Covering the left half of a white cabinet front 600 mm wide and 740 mm high, this door hangs beside a matching one on the right and must look plain, with no handle. Taking the lower middle of the front as datum, two concealed hinges sit 96 and 640 mm up, with 35 mm cups that need 12.5 mm of depth centred 277.5 mm to the left, and flange screws (3.5 x 16) 48 mm apart and 271.5 mm to the left. A latch 40 mm to the left and 710 mm up pulls on a steel strike held by one 2.5 x 12 screw; the door is opened by a push at its free edge, lives indoors, and 300 are made a year.

Nothing may show on the front, so every hole is blind and bored from the back. The door is 18 mm melamine-faced MDF, which leaves 5.5 mm of board behind the 12.5 mm deep hinge cups and 3 mm behind the 15 mm deep screw pilots.

Finished, it measures 740 x 297.5 mm. It covers the full height of the box, stops 1 mm short of the box's outer side and leaves half of a 3 mm gap in the middle. That gap is for hanging errors between the two doors. The board itself is cut to 738 x 295.5 mm, because all four edges are seen and get 1 mm band.

At this width the cup's rim is 4 mm from the door's outer edge. The strike needs only a 1.8 mm pilot, 12 mm deep. The door weighs about 3 kg, a light load for two hinges 544 mm apart.

The model, in CadQuery:

```python
"""Left door, lying on its front.

Its back is on z = 0, its outer edge on y = 1 (on y = 0 once banded) and its mid-height at x = 0, with the top towards +x.
The heights below (names in _Z and _ZS) count from the floor, 12 mm under the cabinet front's lower edge.
"""

import cadquery as cq

WIDTH = 600
HEIGHT = 740
BOARD, TOP_T = 18, 22
BAND = 1
FLOOR_GAP = 12
SIDE_H = HEIGHT - BOARD - TOP_T
INNER_X = WIDTH / 2 - BOARD
FLOOR_Z = FLOOR_GAP + BOARD
MIDDLE_Z = FLOOR_Z + SIDE_H / 2
CEILING_Z = FLOOR_Z + SIDE_H
PITCH = 32
DOOR_GAP, DOOR_REVEAL = 3, 1
DOOR_W = WIDTH / 2 - DOOR_REVEAL - DOOR_GAP / 2
DOOR_Z = FLOOR_GAP + HEIGHT / 2
HINGE_RISE = 8.5 * PITCH
HINGE_ZS = (MIDDLE_Z - HINGE_RISE, MIDDLE_Z + HINGE_RISE)
CUP_D, CUP_DEPTH, CUP_IN = 35, 12.5, 4.5  # CUP_IN: its middle from the side's inner face
CUP_SCREWS, CUP_SCREW_IN = 48, CUP_IN + 6
PILOT_D, PILOT_DEPTH = 2.5, 15  # for 3.5 x 16 screws
LATCH_X = 40
LATCH_AXIS = 8
STRIKE_PILOT = 1.8
STRIKE_DEPTH = 12
LATCH_Z = CEILING_Z - LATCH_AXIS
DOOR_SIZE = (HEIGHT, DOOR_W, BOARD)
BOTH = (-1, 1)


def door_edge(hand):
    """x of a door's left edge; hand is -1 for the left door and 1 for the right."""
    return hand * (DOOR_GAP + DOOR_W) / 2 - DOOR_W / 2


def door_holes(hand):
    """Places of the hinge cups, of their screws and of the strike's screw."""
    def spot(x, z):
        return z - DOOR_Z, hand * x - door_edge(hand)
    cups = [spot(INNER_X - CUP_IN, z) for z in HINGE_ZS]
    screws = [spot(INNER_X - CUP_SCREW_IN, z + k * CUP_SCREWS / 2) for z in HINGE_ZS for k in BOTH]
    return cups, screws, [spot(LATCH_X, LATCH_Z)]


def board(length, width, thickness, end_band=BAND):
    """A board, cut short of its finished size by the bands."""
    return (
        cq.Workplane("XY")
        .moveTo(0, width / 2)
        .rect(length - 2 * end_band, width - 2 * BAND)
        .extrude(-thickness)
    )


hand = -1

cups, screws, strike = door_holes(hand)
result = (
    board(*DOOR_SIZE)
    .pushPoints(cups)
    .hole(CUP_D, CUP_DEPTH)
    .pushPoints(screws)
    .hole(PILOT_D, PILOT_DEPTH)
    .pushPoints(strike)
    .hole(STRIKE_PILOT, STRIKE_DEPTH)
)
```
